- Holds the electronics in a sealed box. Datum: the box's centre and outer underside.
- Four bosses at (±69, ±15) end at z = 11 and take 2.9 mm tapping screws. The room there is 151 x 71 mm, with corners notched 13 mm.
- Arduino Uno R3, holes at (14, 2.5), (66, 7.6), (66, 35.6) and (15.2, 50.8) from its corner. A header begins 2.3 mm from the centre of the last hole; screw heads are 5.5 mm wide.
- 9 V block, 26.5 x 17.5 x 46.2 mm, plus a 5.5 mm snap connector, held by a cable tie.
- Logger board, 80 x 28 mm, on edge along the long wall at -y, with two screws 70 mm apart, 12 mm above its lower edge. A magnet outside that wall, at x = -2 and z = 30, closes the board's reed switch.
- The lid's inner face is at z = 52. A sensor block fills the lid down to z = 40 beyond x = 44. The lid must not close the wrong way round.
- Dry; dropped and carried by students.
- 16 a year.

Everything mounts on one 3 mm plate, so the electronics go in as a unit. It is printed flat in PETG, which is tough enough for drops. The screw pilots are drilled to 2.3 mm afterwards.

Two screws at opposite corners hold it to the bosses, with their heads partly sunk. The Uno stands on 5 mm standoffs. Three take screws; the fourth has a plain peg, because a 5.5 mm head would hit the header 2.3 mm away. The standoff under the peg is 5 mm wide, the other three 6.5 mm. The header's first pin is 3.6 mm from the hole's centre, and its solder joint under the board, about 1.5 mm wide, begins at 2.85 mm. A 6.5 mm standoff would reach 3.25 mm and hold that corner up; this one reaches 2.5 mm and clears the joint by 0.35 mm.

The battery lies in a bay with walls 4 mm high and 0.4 mm of play, and two slots pass its tie. Two pillars, 7 x 8 mm and 16 mm high, carry the logger board upright.

The pillar at the end away from the sensors continues to 37 mm above the plate, to z = 51. With the lid on correctly it stands 1 mm clear. With the lid reversed, the sensor block lands on it 11 mm too high, and the lid cannot close. Above the board's screw this pillar narrows to 5 mm.

The model, in FreeCAD:

```python
"""Carrier. Mounting plate on the base's four bosses: standoffs for the controller, a bay for the battery, pillars for the logger board.
Here z = 0 is the plate's underside, 11 above the box's outer underside."""

import math

import FreeCAD as App
import Part
from FreeCAD import Vector

M3_CLEAR = 3.4
SMALL_PILOT = 2.3  # for ST2.9 tapping screws
TIE_W = 3.6
TIE_T = 1.2
BOX_L = 160
BOX_W = 80
BASE_H = 40
LID_H = 15
BOX_H = BASE_H + LID_H
LID_T = 3
MOUNT_Z = 11
MOUNT_X = 69
MOUNT_Y = 15
SEAL_INSET, SEAL_NOTCH, SEAL_OUTER_R, SEAL_INNER_R = 3, 13, 6.5, 6
TONGUE_W = 1.4
CARRIER_T = 3
CARRIER_PLAY = 1.1
CARRIER_SCREWS = [(-MOUNT_X, MOUNT_Y), (MOUNT_X, -MOUNT_Y)]
CARRIER_WELL_D, CARRIER_WELL_DEPTH = 6.4, 1.6
DECK_Z = MOUNT_Z + CARRIER_T
STANDOFF_D, STANDOFF_H = 6.5, 5
PEG_STANDOFF_D = 5  # clears the solder joint of the header's first pin, which begins 2.85 from the hole's centre
UNO_AT, UNO_L, UNO_W, PCB_T = (-18, -19), 68.6, 53.3, 1.6  # Arduino Uno R3
UNO_HOLES = [(14, 2.5), (66, 7.6), (66, 35.6), (15.2, 50.8)]  # three screws and a peg
BATTERY_AT = (-72.5, -6)
BATTERY_W = 26.5
BATTERY_L = 46.2
BATTERY_CLIP = 5.5
BAY_WALL, BAY_H, BAY_PLAY = 1.8, 4, 0.4
LOGGER_AT = (-19, -31)
LOGGER_W = 28
LOGGER_SCREWS = 70
LOGGER_SCREW_Y = -2
PILLAR_W, PILLAR_T, PILLAR_H = 7, 8, 16
KEY_H = BOX_H - LID_T - 1 - DECK_Z  # the pillar at the end away from the sensors holds a reversed lid 11 up, clear of the board, where the screws at that end can't catch
KEY_W = 5  # above PILLAR_H that pillar is narrower, and passes the board's transistor


def seal_corners(grow):
    """The seal's line, moved outward by grow, as corners (x, y, radius), anticlockwise. It passes inside the four screws."""
    x, y = BOX_L / 2 - SEAL_INSET + grow, BOX_W / 2 - SEAL_INSET + grow
    quarter = [(x, y - SEAL_NOTCH, SEAL_OUTER_R + grow), (x - SEAL_NOTCH, y - SEAL_NOTCH, SEAL_INNER_R - grow), (x - SEAL_NOTCH, y, SEAL_OUTER_R + grow)]
    half = quarter + [(-a, b, r) for a, b, r in reversed(quarter)]
    return half + [(-a, -b, r) for a, b, r in half]


def seal_outline(grow):
    corners = seal_corners(grow)
    points = [Vector(x, y, 0) for x, y, r in corners]
    arcs = []
    for i, (x, y, r) in enumerate(corners):
        back = (points[i - 1] - points[i]).normalize()
        ahead = (points[(i + 1) % len(points)] - points[i]).normalize()
        middle = points[i] + (back + ahead) * (r * (1 - math.sqrt(0.5)))
        arcs.append((points[i] + back * r, middle, points[i] + ahead * r))
    edges = []
    for i, arc in enumerate(arcs):
        edges.append(Part.LineSegment(arcs[i - 1][2], arc[0]).toShape())
        edges.append(Part.Arc(*arc).toShape())
    return Part.Face(Part.Wire(edges))


def on_uno(x, y):
    return UNO_AT[0] + x, UNO_AT[1] + y


def box_at(x, y, z, length, width, height):
    """A box centred on (x, y) that stands on z."""
    return Part.makeBox(length, width, height, Vector(x - length / 2, y - width / 2, z))


BATTERY_MIDDLE = (BATTERY_AT[0] + BATTERY_L / 2, BATTERY_AT[1])
BAY_L, BAY_W = BATTERY_L + BATTERY_CLIP + 2 * BAY_PLAY, BATTERY_W + 2 * BAY_PLAY

outline = seal_outline(-TONGUE_W / 2 - CARRIER_PLAY)
plate = outline.extrude(Vector(0, 0, CARRIER_T))
window = box_at(*on_uno(UNO_L / 2 + 4, UNO_W / 2 - 4), 0, UNO_L - 30, UNO_W - 16, CARRIER_T)
window = window.makeFillet(5, [e for e in window.Edges if e.BoundBox.ZLength > CARRIER_T / 2])

x, y = BATTERY_MIDDLE
bay = box_at(x + BATTERY_CLIP / 2, y, CARRIER_T, BAY_L + 2 * BAY_WALL, BAY_W + 2 * BAY_WALL, BAY_H)
bay = bay.cut(box_at(x + BATTERY_CLIP / 2, y, CARRIER_T, BAY_L, BAY_W, BAY_H))
bay = bay.cut(box_at(x, y, CARRIER_T, 2 * TIE_W, 2 * BAY_W, BAY_H))
# open where the plate's corner is rounded
bay = bay.cut(box_at(BATTERY_AT[0], BATTERY_AT[1] - BAY_W / 2, CARRIER_T, 4 * BAY_WALL, 4 * BAY_WALL, BAY_H))

added = [bay]
removed = [window]
for side in (-1, 1):  # slots for the battery's tie
    removed.append(box_at(x, y + side * (BATTERY_W / 2 + TIE_T), 0, TIE_W + 1.4, 2 * TIE_T, CARRIER_T))

for at in UNO_HOLES[:-1]:
    base = Vector(*on_uno(*at), 0)
    added.append(Part.makeCylinder(STANDOFF_D / 2, CARRIER_T + STANDOFF_H, base))
    removed.append(Part.makeCylinder(SMALL_PILOT / 2, CARRIER_T + STANDOFF_H, base))
base = Vector(*on_uno(*UNO_HOLES[-1]), 0)
added.append(Part.makeCylinder(PEG_STANDOFF_D / 2, CARRIER_T + STANDOFF_H, base))
added.append(Part.makeCylinder(1.4, CARRIER_T + STANDOFF_H + PCB_T, base))

for x, y in CARRIER_SCREWS:
    removed.append(Part.makeCylinder(M3_CLEAR / 2, CARRIER_T, Vector(x, y, 0)))
    removed.append(Part.makeCylinder(CARRIER_WELL_D / 2, CARRIER_WELL_DEPTH, Vector(x, y, CARRIER_T - CARRIER_WELL_DEPTH)))

x, y = LOGGER_AT[0], LOGGER_AT[1] + PILLAR_T / 2
added.append(box_at(x + (KEY_W - PILLAR_W - LOGGER_SCREWS) / 2, y, CARRIER_T, KEY_W, PILLAR_T, KEY_H))
for side in (-1, 1):
    pillar_x = x + side * LOGGER_SCREWS / 2
    added.append(box_at(pillar_x, y, CARRIER_T, PILLAR_W, PILLAR_T, PILLAR_H))
    screw = Vector(pillar_x, LOGGER_AT[1], CARRIER_T + LOGGER_W / 2 + LOGGER_SCREW_Y)
    removed.append(Part.makeCylinder(SMALL_PILOT / 2, PILLAR_T, screw, Vector(0, 1, 0)))

carrier = plate.multiFuse(added).removeSplitter()
for tool in removed:
    carrier = carrier.cut(tool)

result = carrier.removeSplitter()
Part.show(result)
```
